A concrete delivery line climbs from a pump and must turn through 37.5° to run level along a vehicle. This pipe makes the turn. Take the point where the two centrelines cross as the datum. A steel collar will be welded to each end. The collars have a 124 mm bore and a 133 mm outside, and their near faces are 182.5 mm back along the incoming line and 207.5 mm forward along the outgoing one. The pipe carries abrasive wet concrete at up to 75 bar, and any step inside would catch stones. Sixty pipes a year are wanted.

Matching the collars inside and out gives a tube of 133 × 4.5 mm. At 75 bar its hoop stress is 7.5 × 124 / (2 × 4.5) = 103 MPa. Worn to half its wall, 2.25 mm, it would still see only about 214 MPa, which S355 bears. Bending stretches the outside of the bend, where the stones strike, and thins it to about 4.5 × 275 / (275 + 64) = 3.65 mm. That leaves 1.4 mm to wear away there, so the wall is gauged at that spot and the pipe replaced once it is down to 2.25 mm.

The pipe is bent in one piece over a mandrel, which keeps the bore round. A mitred joint would put a weld and an edge where the stones strike.

The bend radius is 275 mm, about twice the pipe's diameter. At 37.5° the bend takes up 93 mm of each leg. That leaves 89 mm of straight pipe before it and 114 mm after, so both ends can be cut square and the collars are welded to round, straight tube.

The part in CadQuery (millimetres):

```python
"""Knee pipe."""

import cadquery as cq

AHEAD = (1, 0, 0)
S_AXIS_Z = 1170
LINE_D = 133
LINE_BORE = 124
LINE_BEND = 275
COLLAR_LENGTH = 45
GASKET_T = 5
OUTLET_X, ELBOW_LEG, RISER_FOOT_Y, KNEE, KNEE_LEGS = -2520, 325, -560, (-2000, -1140, 1470), (230, 255)


def bent_tube(points, radius, d, bore):
    """Sweeps a tube along a line of corners."""
    path = cq.Wire.makePolygon(points).fillet(radius)
    way = points[1] - points[0]
    across = way.cross(cq.Vector(0, 0, 1))
    start = cq.Plane(points[0].toTuple(), across.toTuple(), way.toTuple())
    return cq.Workplane(start).circle(d / 2).circle(bore / 2).sweep(path)


ELBOW_END = (OUTLET_X - GASKET_T - ELBOW_LEG, -ELBOW_LEG, S_AXIS_Z)
RISER_FOOT = cq.Vector(ELBOW_END[0], RISER_FOOT_Y, S_AXIS_Z)
RISER_WAY = (cq.Vector(KNEE) - RISER_FOOT).normalized()
KNEE_LINE = [
    RISER_WAY * (GASKET_T / 2 + COLLAR_LENGTH - KNEE_LEGS[0]),
    cq.Vector(0, 0, 0),
    cq.Vector(AHEAD) * (KNEE_LEGS[1] - GASKET_T / 2 - COLLAR_LENGTH),
]

result = bent_tube(KNEE_LINE, LINE_BEND, LINE_D, LINE_BORE)
```
